A cover closes the rear of an oil-filled underwater motor, and separates two oil rooms there. Stations in mm: 0 on the housing's face, plus toward the motor; heights from the shaft.
- Housing: bore 120, 12 deep; M5 screws 66.5 up, ±29 across, and 70.5 down, ±14 across.
- Separating tube: bore 74.2, starts at 10.2, needs an O-ring.
- Bearing 6202, 35 across, 11 to 22, on a 1.7 wave washer.
- Windings start at 14, 79 to 110 across.
- Cone: base at -7, pilot 73.8 x 2; M5 screws on radius 45, on the diagonals.
- Rolling diaphragm: rim 71 across and 3.1 thick, clamped to 2.4 under the pilot; its 56 mm crown reaches 2.5. It serves the room inside the tube.
- Fill coupling: M8 x 1, 45 up, feeding that room.
- Oil up to 0.7 bar over the sea outside.
- 300 a year.

The forces are small: 0.7 bar over the 120 mm bore is about 790 N, or 200 N a screw. Alignment matters more, because this piece centres both bearing and tube. So the 119.85 mm spigot, the 74 mm tube seat and the 35 mm bearing bore all face the motor and can be turned in one clamping. The lugs and holes are milled afterwards, and the 6061 is anodised against seawater.

The spigot stops at station 10, 4 mm short of the windings. On the other side a 62 mm recess runs in to station 3, which clears the diaphragm's crown by 0.5 mm. A step 74 mm across takes the cone's pilot and leaves the rim room to spread.

Four 6 mm holes on radius 25 join the recess to the rotor's room. A 3 mm drilling, tilted 20° from the radius, climbs from the recess to the fill port. O-ring grooves in spigot and tube seat keep the sea out and the two oils apart.

CAD program (build123d, mm):

```python
"""End plate. z = 0 on the face that meets the housing; y is up."""

import functools
import math
from build123d import *

MOUTH_D = 120
TOP_LUG_W, TOP_LUG_Z, TOP_BOLT_Y, TOP_BOLT_Z = 68, 72, 29, 66.5
LOW_LUG_W, LOW_LUG_Z, LOW_BOLT_Y, LOW_BOLT_Z = 40, -76, 14, -70.5
LUG_R = 5
LUGS = [(TOP_LUG_W, TOP_LUG_Z), (LOW_LUG_W, LOW_LUG_Z)]
LUG_BOLTS = [(side * y, z) for y, z in ((TOP_BOLT_Y, TOP_BOLT_Z), (LOW_BOLT_Y, LOW_BOLT_Z)) for side in (-1, 1)]
PLATE_D, PLATE_T, PLATE_SPIGOT_L = 127, 7, 10
CONE_SCREW_R = 45
COUPLING_THREAD = 8
CYLINDER_D = 62
RECESS_L = 10
BLADDER_RIM_D = 74
BLADDER_RIM_T = 2.4
CONE_PILOT_L = 2
STRUTS = 4
DIAGONALS = [45 + 360 * k / STRUTS for k in range(STRUTS)]  # cone screws and oil ways
OIL_WAY_D = 6
DIAPHRAGM_SEAT_D = 74
DIAPHRAGM_SEAT_L = 12
REAR_BEARING = (15, 35, 11)
WAVE_H, REAR_SHOULDER_D, PLATE_WAY_R = 1.7, 28, 25
FILL_ANGLE, FILL_WAY_L = 20, 16  # the drilling from the compensator to the fill port
REAR_X = PLATE_SPIGOT_L + DIAPHRAGM_SEAT_L - REAR_BEARING[2]
OIL_PASSAGE_D = 3
WIDE_FIT = 0.15
LEAD_IN = 1
EDGE = 0.5
GROOVE_W = 3.3
GROOVE_DEPTH = 2
THIN_GROOVE_W = 2.7
THIN_GROOVE_DEPTH = 1.5
PLATE_RING_X = 5.5
REAR_RING_X = 16
CLEARANCE = {3: 3.2, 4: 4.5, 5: 5.5, 6: 6.4}
PITCH = {3: 0.5, 4: 0.7, 5: 0.8, 6: 1, 8: 1}  # M8 is the fine one
TAPPED = {3: (7, 8), 4: (9.5, 11), 5: (10, 11.5), 6: (9, 10.5), 8: (8.5, 13)}  # depth of thread and of tap drill
BLADDER_X = -PLATE_T + CONE_PILOT_L + BLADDER_RIM_T  # the face that the bladder's rim lies on
FILL_WAY = Plane((0, CYLINDER_D / 2 - 1, -0.7), z_dir=(0, *polar(1, FILL_ANGLE)))
BASE = (Align.CENTER, Align.CENTER, Align.MIN)


def polar(radius, degrees):
    return radius * math.cos(math.radians(degrees)), radius * math.sin(math.radians(degrees))


def stepped(*steps, start=0):
    """Half section of a stepped round along z: (diameter, from, to) for each step, counted from start."""
    with BuildSketch(Plane.XZ) as section:
        for d, a, b in steps:
            with Locations((0, a - start)):
                Rectangle(d / 2, b - a, align=Align.MIN)
    return section.sketch


def groove(d, depth, at, width):
    """Half section of a groove in a round of diameter d."""
    with BuildSketch(Plane.XZ) as section:
        with Locations((d / 2, at)):
            Rectangle(2 * depth, width)
    return section.sketch


def rims(builder, *circles, start=0):
    """The round edges about z that have these (diameter, height)."""
    rounds = builder.edges().filter_by(GeomType.CIRCLE)
    return [e for e in rounds for d, z in circles if abs(2 * e.radius - d) < 1e-3 and (e.arc_center - Vector(0, 0, z - start)).length < 1e-3]


@functools.cache
def tapped_hole(d, depths=None):
    """A blind metric hole down from z = 0: its thread, and the tap drill's 140 degree point."""
    (thread, drill), core = depths or TAPPED[d], (d - PITCH[d]) / 2
    with BuildPart() as hole:
        with BuildSketch(Plane.XZ):
            Polygon((0, 0), (0, -drill - core * math.tan(math.radians(20))), (core, -drill), (core, -thread), (d / 2, -thread), (d / 2, 0), align=None)
        revolve(axis=Axis.Z)
    return hole.part


def plate_outline():
    with BuildSketch() as outline:
        Circle(PLATE_D / 2)
        for width, z in LUGS:
            with Locations((0, z / 2)):
                RectangleRounded(width, abs(z), LUG_R)
        fillet([v for v in outline.vertices() if abs(math.hypot(v.X, v.Y) - PLATE_D / 2) < 1e-3 and abs(v.Y) > 1], LUG_R)
    return outline.sketch


seat, nose, spigot = PLATE_SPIGOT_L + DIAPHRAGM_SEAT_L, REAR_BEARING[1], MOUTH_D - WIDE_FIT
with BuildPart() as plate:
    extrude(plate_outline(), -PLATE_T)
    chamfer(plate.edges().group_by(Axis.Z)[0], EDGE)
    revolve(stepped((spigot, 0, PLATE_SPIGOT_L), (DIAPHRAGM_SEAT_D, 0, seat)), Axis.Z)
    revolve(stepped((BLADDER_RIM_D, -PLATE_T, BLADDER_X), (CYLINDER_D, -PLATE_T, RECESS_L - PLATE_T), (REAR_SHOULDER_D, 0, seat), (nose, REAR_X - WAVE_H, seat)), Axis.Z, mode=Mode.SUBTRACT)
    chamfer(rims(plate, (spigot, PLATE_SPIGOT_L), (DIAPHRAGM_SEAT_D, seat), (nose, seat), (CYLINDER_D, BLADDER_X)), LEAD_IN)
    chamfer(rims(plate, (BLADDER_RIM_D, -PLATE_T)), EDGE)
    revolve(groove(MOUTH_D, GROOVE_DEPTH, PLATE_RING_X, GROOVE_W), Axis.Z, mode=Mode.SUBTRACT)
    revolve(groove(DIAPHRAGM_SEAT_D, THIN_GROOVE_DEPTH, REAR_RING_X, THIN_GROOVE_W), Axis.Z, mode=Mode.SUBTRACT)
    with Locations(*LUG_BOLTS):
        Hole(CLEARANCE[5] / 2)
    with PolarLocations(PLATE_WAY_R, 4, DIAGONALS[0]):  # oil ways from the rotor room to the compensator
        Hole(OIL_WAY_D / 2)
    with Locations(Location((0, 0, -PLATE_T), (0, 180, 0))):
        with PolarLocations(CONE_SCREW_R, 4, DIAGONALS[0]):
            add(tapped_hole(5), mode=Mode.SUBTRACT)
        with Locations((0, CONE_SCREW_R)):
            add(tapped_hole(COUPLING_THREAD), mode=Mode.SUBTRACT)
    with Locations(FILL_WAY):
        Cylinder(OIL_PASSAGE_D / 2, FILL_WAY_L, align=BASE, mode=Mode.SUBTRACT)

result = plate.part
```
